A drone's liquid tank hangs from a deck by four fixing points and carries a pump plate on two more. All six are to be the same piece.

- Tank: HDPE, 3 mm wall, with a 10 mm hole at each point.
- The deck and the pump plate, each 2 mm thick, lie 4 mm off the tank's wall and are held by M4 x 10 screws.
- The two pump points are 28 mm apart on a flat 56 mm long and 43 mm wide.
- A hard landing pulls each point with up to 50 N.
- The screws are taken out for service many times.
- No liquid may leak past, with or without the screw.
- Crop chemicals. 360 a year.

No leak with the screw out means a blind hole. The boss is a closed plug of HDPE, the tank's own material, spin-welded to the wall.

Its flange is 4 mm high, which sets the plates at their distance, and 20 mm across. Two of them on 28 mm centres span 48 mm and fit the 56 mm flat. The weld ring has about 236 mm², so 50 N is only 0.2 MPa.

A thread in HDPE would wear out with service, so the hole takes a melted-in brass insert, M4 and 8 mm long. That is deeper than flange and wall together, so the spigot runs on 8 mm below the wall's outer face. The hole goes 1.5 mm past the insert and leaves a 2.5 mm floor against the liquid.

It is turned from bar, spigot first and the hole in a second chucking.

The part in FreeCAD (millimetres):

```python
"""Tank boss. Spin-welded into the tank's wall; blind, with a brass insert."""

import FreeCAD as App
import Part
from FreeCAD import Vector

STUD_D, STUD_T, STUD_SPIGOT, STUD_L, INSERT_D, INSERT_L, WELD_PLAY = 20, 4, 10, 12, 5, 8, 0.1  # welded bosses

r, low, floor = (STUD_SPIGOT - WELD_PLAY) / 2, STUD_T - STUD_L, STUD_T - INSERT_L - 1.5

flange = Part.makeCylinder(STUD_D / 2, STUD_T)
spigot = Part.makeCylinder(r, -low - 0.5, Vector(0, 0, low + 0.5))
tip = Part.makeCone(r - 0.5, r, 0.5, Vector(0, 0, low))
bore = Part.makeCylinder(INSERT_D / 2, STUD_T - floor, Vector(0, 0, floor))

result = flange.multiFuse([spigot, tip]).removeSplitter().cut(bore)
Part.show(result)
```
